This short upright shaft turns a robot's door: a pulley above the deck drives it, and a crank arm below swings through 80° to move the leaf. Take the deck's top as z = 0.

Two ball bearings, 8 mm bore and 5 wide, sit at z = −5 to 0 and −20 to −15; their inner rings are 10.6 across. The pulley stands from z = 0 to 9.2 and must not turn on the shaft; it needs to come off for a belt change. The crank arm, 3 mm stainless 304 with an 8.1 mm hole, lies with its underside at z = −25 and is welded on.

A slip clutch limits the torque to 3 N m. A hand on the door can add 100 N sideways at the arm. Stay between z = −27 and 16. Four doors a robot make 12,000 a year.

The bearings fix the diameter at 8 mm, and that is plenty. 3 N m gives 30 MPa in torsion where the shaft is round, and about 45 where it has flats. 100 N at the arm, 6 mm below the middle of the lower bearing, gives 12 MPa in bending.

I turn it from stainless 304, the crank's own material. The two weld without trouble, and no plating has to be kept off the bearing seats.

From below come the crank's seat, then a collar 10 mm across and 2 high. The arm butts against its underside and the lower bearing rests on top. At 10 mm the collar touches only the inner ring. Above z = 0 two milled flats, 6.4 apart, drive the pulley, and a groove 6 mm in diameter takes a clip over it. No torque passes the groove. The shaft ends at z = 12 with a 0.5 mm chamfer that leads bearings and pulley on.

CAD program (CadQuery, mm):

```python
"""Crank shaft. From the foot: crank seat, collar, bearing seats, pulley seat, clip groove. The deck's top is z = 0."""

import cadquery as cq

DECK_TOP = 583
LINK_T = 3
TOP_LINK_Z = 558
SHAFT_D = 8
TEETH_TOP = 9.2
SHAFT_FLAT = 3.2
HOUSING_H = 20
SHAFT_TOP, CLIP_Z, CLIP_D, CLIP_GROOVE_W = 12, TEETH_TOP + 0.25, 6, 0.8  # DIN 6799
SIDES = (1, -1)  # of the shaft, +x and -x: one flat on each


def disc(d, z0, z1):
    return cq.Workplane("XY", origin=(0, 0, z0)).circle(d / 2).extrude(z1 - z0)


def make_ring(bore, d, length):
    return cq.Workplane("XY").circle(d / 2).circle(bore / 2).extrude(length)


foot = TOP_LINK_Z - DECK_TOP
flats = (
    cq.Workplane("XY")
    .pushPoints([(side * (SHAFT_FLAT + SHAFT_D) / 2, 0) for side in SIDES])
    .rect(SHAFT_D - SHAFT_FLAT, 2 * SHAFT_D)
    .extrude(SHAFT_TOP)
)
shaft = (
    disc(SHAFT_D, foot, SHAFT_TOP)
    .faces(">Z")
    .edges()
    .chamfer(0.5)
    .union(disc(SHAFT_D + 2, foot + LINK_T, -HOUSING_H))
    .cut(make_ring(CLIP_D, SHAFT_D + 2, CLIP_GROOVE_W).translate((0, 0, CLIP_Z)))
    .cut(flats)
)

result = shaft
```
